A spraying drone needs a cover over the power socket and wiring at its tail.

Datum: the aircraft's middle; x across, y toward the tail, z up from the arms' plane.

- Four M4 threads in metal tabs hold it: at y 301, x ±233.4, z -20, and x ±231.5, z 15. The tabs lean in 3° as they rise.
- It clears a deck at z 32.5 that reaches y 451 at x ±118, and a socket and terminals up to z 71 as far as y 364.
- Two arm roots pass out through it, 58 wide up to z 0 and rounded in above that to 30 wide at their tops, z 30. Their axes cross (±270, 395) at 38° to x.
- The battery lifts straight up past it: 276 wide to y 296, with a plug hood 140 wide to y 344, whose ribs, 72 wide in all, reach y 346.
- A rear radar may be added later on three M3 screws at x -42, 0, 42, z -24.
- Sun, rain, crop chemicals and rotor wash. 400 a year.

A large thin shell at 400 a year suits vacuum forming over a plug, whose tool costs far less than an injection mould. ASA stands up to sun.

The sides have 3° of draft, which matches the tabs, so the cover lies flat on them. Edges are rounded to 9 mm, because forming thins sharp corners. The finished wall is 2 mm.

The openings are cut after forming. Each arm notch is open at the rim, which lets the cover drop over the arms, and leaves 3 mm at the root's sides and top, and about 2.6 mm at its shoulders. The battery opening is stepped: 282 mm wide to y 300, then 156 mm to y 352, so pack and hood rise with 3 to 8 mm to spare along the edges, and about 1.4 mm at the hood's corners.

Two screws a side, 35 mm apart in height, keep the cover from tipping on its tabs. Their holes are 4.5 mm. Three 3.4 mm holes wait for the radar. The roof slopes down toward the tail, and the underside is open.

CAD program (build123d, mm):

```python
"""Tail cover."""

import math
from collections import namedtuple
from functools import cache
from build123d import *

AFT = (0, -1, 0)
BOTH = (1, -1)
PITCH = {3: 0.5, 4: 0.7, 5: 0.8, 6: 1.0, 8: 1.25, 9.73: 0.907, 10: 1.0, 20: 1.5}  # ISO 261, fine from M10 on; 9.73 is G1/8 of ISO 228
Bore = namedtuple("Bore", "at way d depth thread blind fit", defaults=(0, False, False))  # thread: its tapped length
Tab = namedtuple("Tab", "at way width leg angle")  # a flange: where its bend begins; a positive angle folds up


def sin(degrees):
    return math.sin(math.radians(degrees))


def cos(degrees):
    return math.cos(math.radians(degrees))


def tan(degrees):
    return math.tan(math.radians(degrees))


HINGE_X, HINGE_Y, ARM_SWEEP = 270, 395, 38
FRAME_TOP, FRAME_BOTTOM = 30, -40
RAIL_W = 30
BEAM_Y = 313
DECK_T, DECK_BEND = 2.5, 2.5
DECK_EDGE = BEAM_Y - RAIL_W / 2
TAB_W, TAB_END, SIDE_SCREW, FACET_SCREW_Z = 20, 9, (301, -20), 12
TAIL_SCREW_Z = 15  # a second side screw keeps the tail cover from tipping
COVER_WALL, COVER_EDGE, COVER_DRAFT, COVER_BACK, COVER_BOW, COVER_PLAN_Z = 2, 9, 3, 286, 420, -70
COVER_FLANK = [(218, 396), (238, 335), (238, COVER_BACK)]
Cover = namedtuple("Cover", "rim apex cheek roofs")
TAIL = Cover(-70, 484, (128, 465), [[(0, 300, 92), (100, 300, 92), (0, 460, 72)], [(115, 320, 90), (232, 330, 42), (120, 455, 72)]])
NOSE = Cover(-62, 506, (120, 489), [[(0, 390, 126), (100, 390, 126), (0, 495, 92)], [(0, 320, 134), (100, 320, 134), (0, 390, 126)],
                                    [(70, 390, 126), (232, 330, 54), (114, 485, 88)]])
HORN_X, HORN_Y, HORN_TOP, HORN_R, HORN_DRAFT, HORN_FOOT = 145, 393, 152, 18, 10, 52
ROOT_GAP, NOTCH_R, PLUG_NOTCH, RADAR_HOLES, RADAR_HOLE_Z = 3, 22, (156, 352, 24), (-42, 0, 42), -24
TANK_HALF = 212
TANK_FRONT = 314
TANK_CORNER = 58
BATTERY_W = 270
ROOT_W = 58


def outline(corners):
    """A sketch through corners (x, y) or (x, y, radius)."""
    if sum(a[0] * b[1] - a[1] * b[0] for a, b in zip(corners, [*corners[1:], corners[0]])) < 0:
        corners = corners[::-1]
    with BuildSketch() as sketch:
        Polygon(*[c[:2] for c in corners], align=None)
        for x, y, radius in [c for c in corners if len(c) == 3]:
            fillet(sketch.vertices().sort_by_distance((x, y, 0))[0], radius)
    return sketch.sketch


def symmetric(half):
    """The corners of a right half, followed by those of the left."""
    return [*half, *[(-c[0], *c[1:]) for c in half[::-1]]]


def span(x0, x1, y0, y1, radius=0):
    return outline([(x, y, radius) if radius else (x, y) for x, y in ((x0, y0), (x1, y0), (x1, y1), (x0, y1))])


def slab(sketch, start, end, plane=Plane.XY, mode=Mode.ADD):
    extrude(plane.offset(start) * sketch, amount=end - start, dir=plane.z_dir, mode=mode)


def spun(profile, at=Location(), mode=Mode.ADD):
    """Revolves corners (radius, z) about the z axis of a place."""
    revolve(at * (Plane.XZ * outline(profile)), Axis.Z.located(at), mode=mode)


def drill(holes):
    tools = []
    for hole in holes:
        core = hole.d - PITCH[hole.d] if hole.thread else hole.d
        tip = core / 2 / tan(59) if hole.blind else 0
        step = [(hole.d / 2, hole.thread), (core / 2, hole.thread)] if 0 < hole.thread < hole.depth else []
        profile = [(0, -0.5), (hole.d / 2, -0.5), *step, ((core if step else hole.d) / 2, hole.depth), (0, hole.depth + tip)]
        section = Face(Wire.make_polygon([(r * cos(20), r * sin(20), z) for r, z in profile]))
        tools.append(Plane(hole.at, z_dir=hole.way) * Solid.revolve(section, 360, Axis.Z))
    add(tools, mode=Mode.SUBTRACT)


def facet(a, b, c):
    """The plane through three points that run anticlockwise, seen from outside."""
    return Plane(a, z_dir=(Vector(b) - Vector(a)).cross(Vector(c) - Vector(a)))


def wall(a, b, z, lean):
    """The plane over the line a to b at height z; it leans in as it rises."""
    out = Vector(a[1] - b[1], b[0] - a[0]).normalized()
    return Plane((*a, z), z_dir=out * cos(lean) + Vector(0, 0, sin(lean)))


def faceted(planes, radius, inset, blank=None):
    """The body behind the planes and their mirror images, with rounded edges, less an even skin."""
    twins = [Plane((-p.origin.X, p.origin.Y, p.origin.Z), z_dir=(-p.z_dir.X, p.z_dir.Y, p.z_dir.Z)) for p in planes if abs(p.z_dir.X) > 1e-6]
    with BuildPart() as body:
        add(blank or Solid.make_box(1200, 1200, 1200, Plane((-600, -600, -600))))
        for plane in planes + twins:
            split(bisect_by=plane.offset(-radius), keep=Keep.BOTTOM)
        offset(amount=radius - inset, kind=Kind.ARC)
    return body.part


def arm_place(sx=1, sy=1):
    return Location((sx * HINGE_X, sy * HINGE_Y, 0), (0, 0, math.degrees(math.atan2(sy * sin(ARM_SWEEP), sx * cos(ARM_SWEEP)))))


def cover_tabs(a, b, share, deck_z, angle, screw_z):
    """The pair of deck tabs that lie against the cover's wall a to b, and the threads in them."""
    out = Vector(a[1] - b[1], b[0] - a[0]).normalized()
    foot = Vector(a) + (Vector(b) - Vector(a)) * share
    centre_z = deck_z + (DECK_T + DECK_BEND if angle > 0 else -DECK_BEND)
    at = foot - out * ((centre_z - COVER_PLAN_Z) * tan(COVER_DRAFT) + (COVER_WALL + DECK_BEND + DECK_T) / cos(COVER_DRAFT))
    mouth = foot - out * ((screw_z - COVER_PLAN_Z) * tan(COVER_DRAFT) + COVER_WALL / cos(COVER_DRAFT))
    way = -wall(a, b, 0, COVER_DRAFT).z_dir
    return ([Tab((s * at.X, at.Y), (s * out.X, out.Y), TAB_W, abs(screw_z - centre_z) + TAB_END, angle) for s in BOTH],
            [Bore((s * mouth.X, mouth.Y, screw_z - deck_z), (s * way.X, way.Y, way.Z), 4, DECK_T, DECK_T) for s in BOTH])


LOWER_Z = FRAME_BOTTOM - DECK_T
SIDE_SHARE = (COVER_FLANK[1][1] - SIDE_SCREW[0]) / (COVER_FLANK[1][1] - COVER_BACK)
(_, SIDE_TAPS), (SIDE_TABS, TAIL_TAPS) = [cover_tabs(*COVER_FLANK[1:], SIDE_SHARE, LOWER_Z, 90 + COVER_DRAFT, z) for z in (SIDE_SCREW[1], TAIL_SCREW_Z)]
FACET_TABS, FACET_TAPS = cover_tabs(NOSE.cheek, COVER_FLANK[0], 0.45, FRAME_TOP, COVER_DRAFT - 90, FACET_SCREW_Z)


@cache
def cover_body(nose, inset):
    """A cover as a solid. It runs on past its rim and its open back, as the formed sheet does."""
    cover, sole = NOSE if nose else TAIL, COVER_PLAN_Z - 40
    plan = [cover.cheek, *COVER_FLANK]
    planes = [wall(a, b, COVER_PLAN_Z, COVER_DRAFT) for a, b in zip(plan, plan[1:])] + [facet(*roof) for roof in cover.roofs]
    planes.append(wall((1, COVER_BACK - 60), (0, COVER_BACK - 60), COVER_PLAN_Z, 10))
    foot = COVER_BOW - COVER_EDGE + (COVER_PLAN_Z - sole) * tan(COVER_DRAFT)
    bow = Solid.make_cone(foot, foot - 300 * tan(COVER_DRAFT), 300, Plane((0, cover.apex - COVER_BOW, sole)))
    with BuildPart() as body:
        add(faceted(planes, COVER_EDGE, inset, bow))
        if nose:
            tip = HORN_R - inset / cos(HORN_DRAFT)
            horn = [(0, HORN_FOOT), (tip + (HORN_TOP - HORN_FOOT) * tan(HORN_DRAFT), HORN_FOOT),
                    (tip + inset * tan(HORN_DRAFT), HORN_TOP - inset, 6 - inset), (0, HORN_TOP - inset)]
            for side in BOTH:
                spun(horn, Pos(side * HORN_X, HORN_Y))
                fillet(body.edges(Select.NEW), 6 + inset)
    return body.part


def cover_holes(nose):
    taps = [(h, LOWER_Z) for h in SIDE_TAPS] + ([(h, FRAME_TOP) for h in FACET_TAPS] if nose else [(h, LOWER_Z) for h in TAIL_TAPS])
    return [Bore(tuple(Vector(h.at) + Vector(0, 0, z) - Vector(h.way) * COVER_WALL), h.way, 4.5, COVER_WALL + 0.5) for h, z in taps]


def radar_holes():
    radius = COVER_BOW - (RADAR_HOLE_Z - COVER_PLAN_Z) * tan(COVER_DRAFT)
    return [Bore((x, TAIL.apex - COVER_BOW + math.sqrt(radius ** 2 - x ** 2), RADAR_HOLE_Z), AFT, 3.4, COVER_WALL + 1) for x in RADAR_HOLES]


def root_notch():
    half = ROOT_W / 2 + ROOT_GAP
    return outline(symmetric([(half, COVER_PLAN_Z - 20), (half, FRAME_TOP + ROOT_GAP, NOTCH_R)]))


def plug_notch():
    return outline(symmetric([(BATTERY_W / 2 + 6, COVER_BACK - 20), (BATTERY_W / 2 + 6, DECK_EDGE + 2, 6), (PLUG_NOTCH[0] / 2, DECK_EDGE + 2, 10),
                              (PLUG_NOTCH[0] / 2, *PLUG_NOTCH[1:])]))


def tank_notch():
    return outline(symmetric([(TANK_HALF + 4, COVER_BACK - 70), (TANK_HALF + 4, TANK_FRONT + 4, TANK_CORNER + 4)]))


nose = False

with BuildPart() as cover:
    add(cover_body(nose, 0))
    slab(span(-300, 300, COVER_BACK, 600), (NOSE if nose else TAIL).rim, 200, mode=Mode.INTERSECT)
    add(cover_body(nose, COVER_WALL), mode=Mode.SUBTRACT)
    for side in BOTH:
        slab(root_notch(), -90, 0, Plane(arm_place(side, 1) * Plane.YZ.location), Mode.SUBTRACT)
    slab(tank_notch() if nose else plug_notch(), FRAME_TOP, 200, mode=Mode.SUBTRACT)
    drill(cover_holes(nose) + ([] if nose else radar_holes()))

result = cover.part
```
